Powder for a dosing head is stored in this container, which the user pulls off by hand to wash. Heights are from the head's flat top, on the head's axis.

A fixed round collar stands 22 mm up from that top. It is 58.1 mm across and carries an O-ring of 54 x 2.5 mm in a groove with a 54 mm root, centred 8 mm up. The ring must both seal and hold the container. Above, a loose lid with a recess 64.4 mm wide and 6 mm deep closes it.

The funnel inside the collar already holds 70 ml, and the whole should hold a quarter of a litre, up to 0.3 kg. The operator must see the level from the front. There is 170 mm of height free above the head. The machine vibrates gently while dosing. We build 40 a year.

The level has to be seen, so the hopper is clear acrylic, cut from stock tube of 63.5 mm with a 3.175 mm wall. That size fits the lid with 0.9 mm of play and needs no work outside. Both ends are faced.

At 124 mm long, 102 mm of it stands above the collar. With a bore of 57.15 mm that holds 0.26 litre, and the funnel's 70 ml comes on top.

Stock tube is not round enough to seal, so the lower 24 mm is bored to 58.4 mm. This leaves 2.2 mm for the 2.5 mm cord, a squeeze of 12 percent: enough to hold the hopper against vibration, yet it still pulls off by hand. The wall there is still 2.55 mm.

The bored part ends 2 mm above the collar, so the tube stands on the head and not on the collar. A 1.5 mm long taper at the mouth leads the O-ring in without cutting it.

CAD program (FreeCAD, mm):

```python
"""Hopper."""

import FreeCAD as App
import Part
from FreeCAD import Vector

HOPPER_D, HOPPER_WALL, HOPPER_H = 63.5, 3.175, 124  # stock tube
HOPPER_SEAT = (58.4, 24)

seat, deep = HOPPER_SEAT
hopper = Part.makeCylinder(HOPPER_D / 2, HOPPER_H)
hopper = hopper.cut(Part.makeCylinder(HOPPER_D / 2 - HOPPER_WALL, HOPPER_H))
hopper = hopper.cut(Part.makeCylinder(seat / 2, deep))
hopper = hopper.cut(Part.makeCone((seat + 1.2) / 2, seat / 2, 1.5))  # lead-in for the seal

result = hopper
Part.show(result)
```
